A brick clamp's jaw has four legs but hangs from only two slides. The legs' bending moments must cross from one to the next under the jaw's top plate. This piece spans the middle bay.

Measure from the jaw's centre. The webs of the two inner legs face each other at 241 mm either side. The top plate's underside is the upper limit. Between the legs' flanges there is a clear depth of 90 mm, measured 80 mm below that plate.

Each leg brings about 7 kNm, about an axis along the jaw. When a pack stands off centre, one leg's whole share may have to pass through here as torsion. Yearly need: 80.

Torsion calls for a closed section; an open channel of the same weight would simply twist. I use square hollow section, 80 × 80 × 5 mm, in S355. It fits the 90 mm between the flanges with room for welding.

The wall's mid-line encloses 75 × 75 mm. With 7 kNm the shear stress is 7,000,000 / (2 × 5,625 × 5) = 124 MPa, which S355 bears.

The length is 482 mm, from web to web, with square ends. It lies against the top plate and is welded to it, and each end is welded to a leg's web. Sawing to length is the only work before that.

The part in build123d (millimetres):

```python
"""Mid jaw beam. With the end beams, a closed section that shares the grip's moment among four legs and two slides."""

from collections import namedtuple
from build123d import *

Hollow = namedtuple("Hollow", "w h wall r")
leg_web_t = 8
inner_leg_x = 245
JAW_BEAM = Hollow(80, 80, 5, 10)
jaw_beam_x = inner_leg_x + leg_web_t / 2


def hollow(size):
    """Section of a rectangular tube."""
    with BuildSketch() as section:
        RectangleRounded(size.w, size.h, size.r)
        RectangleRounded(size.w - 2 * size.wall, size.h - 2 * size.wall, size.r - size.wall, mode=Mode.SUBTRACT)
    return section.sketch


with BuildPart() as part:
    extrude(hollow(JAW_BEAM), jaw_beam_x - leg_web_t, both=True)

result = part.part
```
